- Carries the swivel servo of a small robot arm on the tail of its elbow servo.
- Datum: centre of the elbow servo's tail, level with its rivet holes; z points out along the forearm.
- Elbow servo: 24 mm across, ending at z = 3. Each outer face has three 4 mm snap-rivet holes, 6 mm apart. Its tail is two ears with an 18 mm gap between them, where a lead also passes.
- Swivel horn: face at z = 6, square to z, with four 4 mm holes on a 12 mm circle.
- Rivets: 4 mm grip, of which each servo part takes 2 mm. Heads are 5.6 mm wide and 1.6 mm high.
- Torque about z: 0.09 N m holding, 0.39 N m at stall. Tilt: up to 0.11 N m holding, 0.39 N m when the elbow servo stalls against an obstacle.
- Heat: both servos cut out at 50 °C.
- One per arm, 400 a year.

There are only 3 mm between the elbow's tail and the swivel's horn. A 2 mm floor fills z = 4 to 6 and leaves 1 mm over the tail. The four horn rivets therefore enter from below, and their heads drop into the gap between the ears: they reach 6 + 2.8 = 8.8 mm from the middle, and the gap ends at 9 mm. This sets the order of work: horn first, then the U over the tail.

Two legs straddle the servo with 0.1 mm of play on each side. Their outer faces stay 28 mm apart, so the rivets keep their grip, and bevels inside the tips lead the servo in.

I print it in PLA on edge, 20 mm wide, so that the layers follow both bends and the swivel's load doesn't pull them apart. This way up it needs no supports. Ten holes are reamed to 4.0 mm.

The model, in build123d:

```python
"""Short U."""

from build123d import *

GRID = 6
WALL = 2
RIVET_D = 4
SEAT_D = RIVET_D  # reamed after printing, so that a riveted joint has no play
FORK_PLAY = 0.1  # on each side of a servo that is pushed into a fork
LEAD_IN = 0.3
SERVO_W = 24
HALF = SERVO_W / 2
FORK = HALF + FORK_PLAY
STRIP_W = 20
STRIP_END, STRIP_CORNER_R = 4, 2.5
SHORT_U_RISE, SHORT_U_BEND_R = 6, 0.5
DOWN = (Align.CENTER, Align.CENTER, Align.MAX)
ROW = [-GRID, 0, GRID]
HORN_HOLES = [(GRID, 0), (0, GRID), (-GRID, 0), (0, -GRID)]
NEAR, FAR = -1, 1


def facing(origin, z_dir, x_dir=(0, 0, 1)):
    return Plane(origin=origin, x_dir=x_dir, z_dir=z_dir).location


CLIP_SEATS = [facing((x, s * (HALF + WALL), 0), (0, s, 0)) for s in (NEAR, FAR) for x in ROW]
SHORT_U_SEATS = [Pos(x, y, SHORT_U_RISE - WALL) * Rot(180, 0, 0) for x, y in HORN_HOLES]


def rivet_holes(places, d=SEAT_D):
    """Cutter for holes through one wall, with a lead-in; each place lies on the face that the rivet enters."""
    with BuildPart(mode=Mode.PRIVATE) as cutter:
        with Locations(*places):
            Cylinder(d / 2, WALL, align=DOWN)
            Cone(d / 2, d / 2 + LEAD_IN, LEAD_IN, align=DOWN)
    return cutter.part


def bent_strip(corners, radius):
    """Section of a wall that lies to the left of a line with rounded corners."""
    with BuildSketch(mode=Mode.PRIVATE) as section:
        with BuildLine():
            FilletPolyline(*corners, radius=radius)
            offset(amount=WALL, side=Side.LEFT)
        make_face()
    return section.sketch


def tail_clip():
    """U that straddles a servo's tail, with the rows of rivets at z = 0."""
    floor = SHORT_U_RISE - WALL
    with BuildPart(mode=Mode.PRIVATE) as clip:
        section = bent_strip([(-FORK, -STRIP_END), (-FORK, floor), (FORK, floor), (FORK, -STRIP_END)], SHORT_U_BEND_R)
        extrude(Plane.YZ * section, amount=STRIP_W / 2, both=True)
        Box(STRIP_W, 2 * (HALF + WALL), 2 * SHORT_U_RISE, mode=Mode.INTERSECT)  # the legs keep the rivets' grip
        fillet(clip.edges().filter_by(Axis.Y).group_by(Axis.Z)[0], STRIP_CORNER_R)
        with BuildSketch(Plane.YZ), Locations((-FORK, -STRIP_END), (FORK, -STRIP_END)):  # leads the servo in
            RegularPolygon(2 * LEAD_IN, 4)
        extrude(amount=STRIP_W, both=True, mode=Mode.SUBTRACT)
        add(rivet_holes(CLIP_SEATS), mode=Mode.SUBTRACT)
    return clip.part


with BuildPart() as bracket:
    add(tail_clip())
    add(rivet_holes(SHORT_U_SEATS), mode=Mode.SUBTRACT)

result = bracket.part
```
